The tool arm of a die bonder tips on a rocker between two bearings, and one of these parts holds each bearing, left or right. Measured from the support plate's top face and the rocker's middle, the tipping axis is 9.5 mm up; the flanged ball bearing (7 mm outside, 3 mm wide, flange 8.1 x 0.8 mm) has its flange against the part's inner face, 10.3 mm from the middle, and M3 screws come up through the plate 13.8 mm from the middle, 7 mm before and behind the axis. A 1.5 mm hexagon key must reach a set screw in the rocker, 7 mm behind the axis and 2 mm above it, and the rocker leaves room from 13 mm before to 16 mm behind the axis; a 20 N knock on the tool can put just over 20 N on one bearing, and 200 parts a year serve 100 machines.

One part for both sides saves a second drawing and a second set-up. Turned round to serve on the other side, it would have its key hole in front of the axis, so it has two: 2.5 mm holes, 7 mm before and behind.

The load is small, and the height of the axis matters more, since both bearings must line up. Sole and bearing seat are therefore milled in one set-up, in 6061.

The seat is 7.02 mm, a little larger than the bearing, which is bonded in. Press fits on both of its rings could squeeze the balls of so small a bearing. The flange locates it endways.

The cheek is 7 mm thick, which leaves 2 mm on each side of the M3 threads in its sole. At 22 mm long it keeps inside the rocker's room, with 2.5 mm of metal outside those threads. The upper corners are rounded to 5 mm.

The part in OpenSCAD (millimetres):

```openscad
// Pivot cheek. Serves on either side; a key reaches the rocker's set screw through it.
// x = 0 is the inner face, 10.3 from the rocker's middle; y = 0 is the tipping axis, and z = 0 the support plate's top face.

$fn = 96;

SIDES = [-1, 1];
BEARING_683_OUTSIDE = 7;
SEAT_BOND = 0.02;
SUPPORT_Z = 110.5;
SUPPORT_T = 5;
SUPPORT_TOP = SUPPORT_Z + SUPPORT_T;
ROCK_Y = 73;
ROCK_Z = 125;
CHEEK_T = 7;
CHEEK_HALF = 11;
CHEEK_CROWN = 6;
CHEEK_ROUND = 5;
CHEEK_SCREW_HALF = 7;
CHEEK_SCREW_D = 3;
CHEEK_SCREW_DEPTH = 7;
INDEX_Y = 80;
INDEX_SCREW_Z = 127;
INDEX_KEY_HOLE = 2.5;

axis = ROCK_Z - SUPPORT_TOP;
eps = 0.01;

// The cheek's outline in y and z, round at its top corners.
module outline() {
    hull() {
        translate([-CHEEK_HALF, 0])
            square([2 * CHEEK_HALF, axis + CHEEK_CROWN - CHEEK_ROUND]);
        for (side = SIDES)
            translate([side * (CHEEK_HALF - CHEEK_ROUND), axis + CHEEK_CROWN - CHEEK_ROUND])
                circle(r = CHEEK_ROUND);
    }
}

// A hole along x, through the whole cheek.
module drill_through(d, y, z) {
    translate([-eps, y, z])
        rotate([0, 90, 0])
            cylinder(d = d, h = CHEEK_T + 2 * eps);
}

difference() {
    rotate([90, 0, 90])
        linear_extrude(CHEEK_T)
            outline();

    // The bearing's seat, bored right through; the bearing's flange stops on the inner face.
    drill_through(BEARING_683_OUTSIDE + SEAT_BOND, 0, axis);

    for (side = SIDES) {
        translate([CHEEK_T / 2, side * CHEEK_SCREW_HALF, -eps])
            cylinder(d = CHEEK_SCREW_D, h = CHEEK_SCREW_DEPTH + eps);
        drill_through(INDEX_KEY_HOLE, side * (INDEX_Y - ROCK_Y), INDEX_SCREW_Z - SUPPORT_TOP);
    }
}
```
